- Front of an outdoor meter box. It traps the plugged-in meter's base, and comes off by hand with the meter in place.
- Datum: box's back, underside, centre line.
- Side walls: 275 across outside from depth 92.4 to their front edges at 105.8, and 279.4 further back. A notch in each has a floor rising from height 13.5 at the front to 15.3 at depth 95, with its top at 18.5. Above height 352 the walls are cut back to depth 93.4, which leaves room for a top flange.
- Rain cap: skirt's inner face at depth 108.5, lower edge at height 355.8, roof's underside at 370.
- Meter axis at height 185.7: base rim 176, resting at depth 102.8; glass up to 165.
- Lock plate 31 wide, top at height 1.5, passes forward at the middle. A latch rivet with a 4 mm tail sits at (32, 2.3).
- Rain. 100,000 a year.

A hinge would carry the opening's edge into the glass, so this cover hangs and tilts. Its top slips behind the cap's skirt by 8.7 mm. Two tabs at the foot rest in the wall notches, whose slope lifts the cover as it closes.

The opening is 168 wide and 171 high, set 1 mm above the axis, because the cover drops as it tilts. That traps a 176 rim by 4 mm at the sides but only 1.5 at the top. The collar round it rises 11, with sloped walls from 191 to 182 across, so it can be drawn.

Flanges 13 deep lap the side walls. The top flange slopes at 14 degrees, so rain runs forward off it and it lies level when the cover is tilted out.

I stamp it in 1.52 mm galvanised DX51D. Collar and flanges are drawn first, and the opening is pierced after them so that it stays true. The tabs are lanced inward last, from the sides: in the blank they would stand in the draw punch's way. A notch 33 wide clears the lock plate.

CAD program (FreeCAD, mm):

```python
"""Cover. y is the height above the box's underside; z runs forward from the cover's inner face, 106.3 from the box's back."""

import math
import FreeCAD as App
import Part
from FreeCAD import Vector

T, R = 1.52, 1.52  # 16 gauge sheet, inside bend radius
BEND = T + R
WIDTH = 279.4
DEPTH = 106.3
METER_H = 185.7
CORNER_R = BEND + T  # cap and cover are drawn, with seamless round corners
COVER_W, COVER_LOW = 278.8, -4
COVER_FLANGE, FLANGE_R = 13, 4
COVER_TOP, SHED, SHED_ANGLE = 364.5, 12, 14  # its top flange slopes up under the roof, to 12 above the edge of the skirt
OPENING, OPENING_UP = (171, 168), 1  # high, wide: the cover can drop and tilt round a meter's glass up to 165 across
COLLAR_TOP_D, COLLAR_FOOT_D, COLLAR_RISE = 182, 191, 11
TAB_DEPTH, TAB_W, TAB_SLOT = 98.7, 3.4, 17  # middle, width and length of the slot in each flange
TAB_H, TAB_L = 15.5, 7.5  # underside and reach of the tab that is lanced from it
HASP_NOTCH_W, HASP_NOTCH_TOP = 33, 2.8
PIVOT = (32, 2.3)
RIVET_HOLE = 4.1


def left(v):
    """The direction v, turned a quarter to the left in XY."""
    return Vector(-v.y, v.x, 0)


def strip(points, t=T, r=R):
    """Section of bent sheet about the corners of its middle line."""
    points = [Vector(x, y, 0) for x, y in points]
    middle = r + t / 2
    first = (points[1] - points[0]).normalize()
    last = (points[-1] - points[-2]).normalize()
    sides, starts, ends = [], [], []
    for d in (t / 2, -t / 2):
        side = []
        start = points[0] + left(first) * d
        starts.append(start)
        for a, b, c in zip(points, points[1:], points[2:]):
            u, v = (a - b).normalize(), (c - b).normalize()
            half = u.getAngle(v) / 2
            inward = (u + v).normalize()
            turn = 1 if u.cross(v).z < 0 else -1
            length = middle / math.tan(half)
            p1 = b + u * length - left(u) * d
            p2 = b + v * length + left(v) * d
            centre = b + inward * (middle / math.sin(half))
            on_arc = centre - inward * (middle - turn * d)
            side.append(Part.LineSegment(start, p1).toShape())
            side.append(Part.Arc(p1, on_arc, p2).toShape())
            start = p2
        end = points[-1] + left(last) * d
        side.append(Part.LineSegment(start, end).toShape())
        ends.append(end)
        sides.append(side)
    start_cap = Part.LineSegment(starts[1], starts[0]).toShape()
    end_cap = Part.LineSegment(ends[0], ends[1]).toShape()
    return Part.Face(Part.Wire(sides[0] + [end_cap] + sides[1][::-1] + [start_cap]))


TAB_X, TAB_ROOT = COVER_W / 2 - T / 2, TAB_H - R
TAB_LINE = [(TAB_X, TAB_ROOT - T), (TAB_X, TAB_H + T / 2), (TAB_X - TAB_L, TAB_H + T / 2)]


def block(inset=0):
    """Round-cornered block of the cover. Inset, it runs out through the open low end and back."""
    slope = math.radians(SHED_ANGLE)
    half, low = COVER_W / 2 - inset, COVER_LOW - inset
    back, front = -COVER_FLANGE - inset, T - inset

    def peak(z):
        return COVER_TOP + (T - z) * math.tan(slope) - inset / math.cos(slope)

    corners = [(low, back), (peak(back), back), (peak(front), front), (low, front), (low, back)]
    profile = Part.makePolygon([Vector(-half, y, z) for y, z in corners])
    body = Part.Face(profile).extrude(Vector(2 * half, 0, 0))
    sloping = [e for e in body.Edges
               if abs(e.CenterOfMass.x) > half - 0.01 and e.CenterOfMass.y > COVER_TOP - CORNER_R]
    body = body.makeFillet(CORNER_R - inset, sloping)
    rim = [e for e in body.Edges
           if e.CenterOfMass.z > front - 0.001 and e.CenterOfMass.y > low + 0.01]
    return body.makeFillet(BEND - inset, rim)


def cover_pressing():
    """The cover as drawn, before it is pierced. Its inner face is z = 0."""
    lean = T / 3  # from the collar's outside to the middle of its wall
    top, foot, flat = COLLAR_TOP_D / 2 - lean, COLLAR_FOOT_D / 2 - lean, COLLAR_FOOT_D / 2 + 5
    shell = block().cut(block(T))
    shell = shell.cut(Part.makeCylinder(flat, 3 * T, Vector(0, METER_H, -T)))
    section = strip([(0, COLLAR_RISE + T / 2), (top, COLLAR_RISE + T / 2), (foot, T / 2), (flat, T / 2)])
    section.Placement = App.Placement(Vector(0, METER_H, 0), App.Rotation(Vector(1, 0, 0), 90))
    collar = section.revolve(Vector(0, METER_H, 0), Vector(0, 0, 1), 360)
    return shell.fuse(collar).removeSplitter()


def tabs():
    """The two tabs, lanced inward from the cover's flanges."""
    section = strip(TAB_LINE).translated(Vector(0, 0, TAB_DEPTH - DEPTH - TAB_W / 2))
    tab = section.extrude(Vector(0, 0, TAB_W))
    return [tab, tab.mirror(Vector(0, 0, 0), Vector(1, 0, 0))]


cover = cover_pressing()
flange_corners = [e for e in cover.Edges
                  if abs(e.CenterOfMass.y - COVER_LOW) < 0.001 and abs(e.CenterOfMass.z + COVER_FLANGE) < 0.001]
cover = cover.makeFillet(FLANGE_R, flange_corners)

shed_edge = Part.makeBox(WIDTH, 2 * CORNER_R, T, Vector(-WIDTH / 2, COVER_TOP - CORNER_R, -SHED - T))

pierce = COLLAR_RISE + 3 * T
high, wide = OPENING
r, y = wide / 2, METER_H + OPENING_UP
y1, y2 = y - (high - wide) / 2, y + (high - wide) / 2
opening = Part.Wire([
    Part.Arc(Vector(r, y2, -T), Vector(0, y2 + r, -T), Vector(-r, y2, -T)).toShape(),
    Part.LineSegment(Vector(-r, y2, -T), Vector(-r, y1, -T)).toShape(),
    Part.Arc(Vector(-r, y1, -T), Vector(0, y1 - r, -T), Vector(r, y1, -T)).toShape(),
    Part.LineSegment(Vector(r, y1, -T), Vector(r, y2, -T)).toShape(),
])
opening = Part.Face(opening).extrude(Vector(0, 0, pierce))

pivot = Part.makeCylinder(RIVET_HOLE / 2, pierce, Vector(*PIVOT, -T))

notch_h = 2 * (HASP_NOTCH_TOP - COVER_LOW)
notch = Part.makeBox(HASP_NOTCH_W, notch_h, pierce, Vector(-HASP_NOTCH_W / 2, COVER_LOW - notch_h / 2, -T))
notch = notch.makeFillet(0.8, [e for e in notch.Edges if e.BoundBox.ZLength > 1])

tab_slots = Part.makeBox(WIDTH, TAB_SLOT, TAB_W, Vector(-WIDTH / 2, TAB_ROOT, TAB_DEPTH - DEPTH - TAB_W / 2))

for tool in (shed_edge, opening, pivot, notch, tab_slots):
    cover = cover.cut(tool)

result = cover.fuse(tabs()).removeSplitter()
Part.show(result)
```
